Design the large wheel of a reduction that turns a cleaning disc at 800 rpm with 30 N m, peaking at 45. A steel pinion of 18 teeth, module 2, 20° and 24 mm wide drives it from 88 mm away. The shaft's seat is 22 mm in diameter, with a 6 × 6 × 22 key, and 27 mm long from its shoulder to a circlip. The sealed, oil-filled case leaves 74 mm of radius round the shaft, 1 mm below the shoulder, where a nut and screw heads lie, and 31 mm above it, but only 25 mm beyond a radius of 62 mm, where screw heads hang from the lid. Twelve a year.

Centre distance and pinion fix the teeth: 2 × 88/2 − 18 = 70. The tip radius is 72 mm, which leaves 2 mm to the case.

At 45 N m the teeth carry 45/0.07 = 643 N. A face 22 mm wide gives 643/(22 × 2 × 0.43) = 34 MPa at the roots and about 480 MPa on the flanks. Quenched and tempered 42CrMo4 bears that without case hardening, so no tooth has to be ground after heat treatment. The pinion is 1 mm wider on each side, so the whole face stays in mesh.

Rim, bore and one face are turned in one chucking, so they run true; then the teeth are hobbed and the keyway is broached. A boss, 36 mm in diameter and 5 mm high, fills the seat up to the circlip and holds the full length of the key.

Eight 25 mm holes take off 0.7 kg and leave a 12 mm rim under the teeth. Blackening protects the wheel until it runs in oil.

The model, in CadQuery:

```python
"""Gear wheel. Wheel and pinion are of quenched and tempered bar, and run in oil: at 45 N m the roots bear 35 and 50 MPa, the flanks 480.

The shaft lies along z, with its shoulder at z = 174; the boss is on top.
"""

import math
import cadquery as cq

GEAR_SEAT = 22
GEAR_Z = 174
GEAR_W = 22
MODULE = 2
TEETH = (70, 18)
BACKLASH = 0.2
HUB_D = 36
HUB_H = 5
WHEEL_HOLES = (43, 25)
HUB_TOP = GEAR_Z + GEAR_W + HUB_H
WHEEL_KEY = (6, 2.8)


def polar(radius, angle):
    return radius * math.cos(math.radians(angle)), radius * math.sin(math.radians(angle))


def gear(teeth, low, high):
    """An involute spur gear, 20 degrees, with a tooth on +x."""
    pitch = MODULE * teeth / 2
    base, root, tip = pitch * math.cos(math.radians(20)), pitch - 1.25 * MODULE, pitch + MODULE
    roll = lambda r: math.degrees(math.sqrt((r / base) ** 2 - 1) - math.acos(base / r))
    half = lambda r: 90 / teeth - math.degrees(BACKLASH / 2 / pitch) + roll(pitch) - roll(r)
    outline = cq.Workplane("XY", origin=(0, 0, low)).moveTo(*polar(root, -half(root)))
    for k in range(teeth):
        middle = 360 * k / teeth
        outline = (
            outline
            .threePointArc(polar(pitch, middle - half(pitch)), polar(tip, middle - half(tip)))
            .threePointArc(polar(tip, middle), polar(tip, middle + half(tip)))
            .threePointArc(polar(pitch, middle + half(pitch)), polar(root, middle + half(root)))
            .threePointArc(polar(root, middle + 180 / teeth), polar(root, middle + 360 / teeth - half(root)))
        )
    return outline.close().extrude(high - low)


def keyway(bore, key, low, high):
    """To DIN 6885, right through a hub, on +x."""
    return cq.Workplane("XY", origin=(0, 0, low)).box(
        bore / 2 + key[1], key[0], high - low, centered=(False, True, False)
    )


hub = cq.Workplane("XY", origin=(0, 0, GEAR_Z + GEAR_W)).circle(HUB_D / 2).extrude(HUB_H)

wheel = (
    gear(TEETH[0], GEAR_Z, GEAR_Z + GEAR_W)
    .union(hub)
    .faces(">Z").workplane(origin=(0, 0, HUB_TOP))
    .hole(GEAR_SEAT)
    .cut(keyway(GEAR_SEAT, WHEEL_KEY, GEAR_Z, HUB_TOP))
    .faces(">Z").workplane(origin=(0, 0, HUB_TOP))
    .polarArray(WHEEL_HOLES[0], 22.5, 360, 8)
    .hole(WHEEL_HOLES[1])
)

result = wheel
```
